A steel plate, 4.76 mm thick, swings 15° on a fixed vertical screw and carries a friction roller that has to stay upright. The pivot between plate and screw is needed.
- Plate: reamed hole of 8 mm, underside at z 0.
- Screw: ground shoulder, 5.96 mm across and 25 mm long, from its head at z −19.6 up to a cast boss at z 5.4. The head is 10 mm across and carries the plate's weight.
- The roller is loaded about 40 mm above z 0 with 9 N one way and 7.5 N across it. A spring balances the 9 N some 31 mm lower down.
- The roller's rubber touches over a height of 13.5 mm and is squeezed by only 0.25 mm.
- It moves a few degrees at a time, without oiling.
- Yearly need: 2,500.

The tilting loads are 9 × 31 = 280 N mm and 7.5 × 40 = 300 N mm, together about 410. In a bearing no longer than the plate's thickness they would cause edge forces above 100 N. So the bush runs nearly the whole length of the screw's shoulder: 24.7 mm, which leaves 0.3 mm of end play. The edge forces fall to about 25 N.

Length also keeps the roller upright. With 0.04 mm of play in the seat and 0.07 mm at the lower end, the tilt is 0.055 / 24.7, or 0.03 mm over the rubber's 13.5 mm.

Phosphor bronze runs dry on a ground screw at this slow motion. The bush is turned in one chucking, so that seat, shoulder and bore run true. The seat is 0.03 mm oversize for the press. The bore is made 6.03 mm, since pressing closes it by as much inside the plate. Below the plate the body is 10 mm across, and the plate stands on that shoulder.

The part in CadQuery (millimetres):

```python
"""Bush. The carrier stands on its shoulder, and the bush on the head of the pivot screw."""

import cadquery as cq

CARRIER = 4.76
SHOULDER_D = 6
BUSH_D, BUSH_BODY_D, BUSH_LENGTH, BUSH_SEAT, BUSH_PRESS = 8, 10, 24.7, CARRIER + 0.3, 0.03
BUSH_BORE = SHOULDER_D + BUSH_PRESS  # pressing closes it by as much

BUSH_END = BUSH_SEAT - BUSH_LENGTH
BUSH_OUTSIDE = [
    (BUSH_BODY_D / 2, BUSH_END),
    (BUSH_BODY_D / 2, 0),
    ((BUSH_D + BUSH_PRESS) / 2, 0),
    ((BUSH_D + BUSH_PRESS) / 2, CARRIER),
    (BUSH_D / 2 - 0.3, BUSH_SEAT),
]

bush = (
    cq.Workplane("XZ")
    .polyline(BUSH_OUTSIDE + [(BUSH_BORE / 2, BUSH_SEAT), (BUSH_BORE / 2, BUSH_END)])
    .close()
    .revolve(360, (0, 0, 0), (0, 1, 0))
)

result = bush
```
